A pilot switches a small quadcopter on with this button, which passes a finger's push through the top cover to a switch on the board below.

Heights in mm are from the lower face of the cover's guide, on the button's axis.

- Guide: bore 11.3 diameter, straight up to +2.8, then flaring to 14.5 at +4.4. Its lower face is a ring 13.8 across, and it must keep the button from coming out upward.
- Cover's surface: about +3.5. The button should lie about flush.
- Switch: plunger top at -3.2, 2.0 diameter, 0.25 travel, 1.6 N.
- A foam pad, 4 x 4, sits between button and plunger and is 1.4 thick when fitted.
- The board's surface is at -4.7.
- Inserted from below, before the cover goes on.
- 60,000 a year.

What matters here is a free slide and a stop, so the button is a hollow cap with a flange and a central stem. It is moulded in ABS and parts at the flange.

The cap is 11.0 across in the 11.3 bore, 0.15 clear on each side, and tapers slightly toward its top at +3.6, level with the cover. The flange is 13.2 across and 1 mm thick; it catches under the guide's ring, so the button goes in from below and cannot leave upward.

The stem ends at -1.8. With 1.4 of squeezed foam below it, it meets the plunger at -3.2, and the foam takes up the scatter of the mouldings. The stem thickens from 2.0 at its tip to 2.4 at its root, so that it leaves the mould. The walls under the top and round the side are even, at about 1 mm, but the solid stem is not: its root is over twice as thick as the 1.1 top, and will draw a sink in the face that the finger meets. Before the mould is made, the stem must be cored from below with a hole 1.0 across and 4.3 deep, which leaves it a wall of 0.5 at the tip and 0.7 at the root.

The part in build123d (millimetres):

```python
"""Button."""

import math
from build123d import *

BUTTON = 11.0
BUTTON_Z = (46.4, 50.0)
BUTTON_PAD_SQUEEZED = 1.4
MAIN_BOARD, MAIN_AT = (82.0, 38.0, 1.0), (35.0, 0.0, 40.7)


def outline(corners, inset=0.0):
    """A closed outline through corners (u, v) or (u, v, radius), moved in by inset."""
    points = [Vector(c[0], c[1]) for c in corners]
    turn = math.copysign(1, sum(a.cross(b).Z for a, b in zip(points, points[1:] + points[:1])))
    ends = []
    for k, corner in enumerate(corners):
        a, b = (points[k] - points[k - 1]).normalized(), (points[(k + 1) % len(points)] - points[k]).normalized()
        tip = points[k] + Vector(-a.Y - b.Y, a.X + b.X) * (turn * inset / (1 + a.dot(b)))
        if len(corner) < 3:
            ends.append((tip, None, tip))
            continue
        bend = math.atan2(a.cross(b).Z, a.dot(b))
        r = max(corner[2] - inset * turn * math.copysign(1, bend), 0.25)
        reach = r * math.tan(abs(bend) / 2)
        ends.append((tip - a * reach, tip + (b - a).normalized() * (math.hypot(r, reach) - r), tip + b * reach))
    edges = []
    for (start, middle, end), following in zip(ends, ends[1:] + ends[:1]):
        edges += [Edge.make_three_point_arc(start, middle, end)] if middle is not None else []
        edges.append(Edge.make_line(end, following[0]))
    return Face(Wire(edges))


SWITCH_TOP = MAIN_AT[2] + MAIN_BOARD[2] + 1.5

r, high, stem = BUTTON / 2, BUTTON_Z[1] - BUTTON_Z[0], SWITCH_TOP + BUTTON_PAD_SQUEEZED - BUTTON_Z[0]
with BuildPart() as button:
    with BuildSketch(Plane.XZ):
        add(outline([(0, stem), (1.0, stem), (1.2, high - 1.1), (r - 1.1, high - 1.1), (r - 1.0, -1), (r + 1.1, -1), (r + 1.1, 0), (r, 0), (r - 0.05, high, 0.6), (0, high)]))
    revolve(axis=Axis.Z)

result = button.part
```
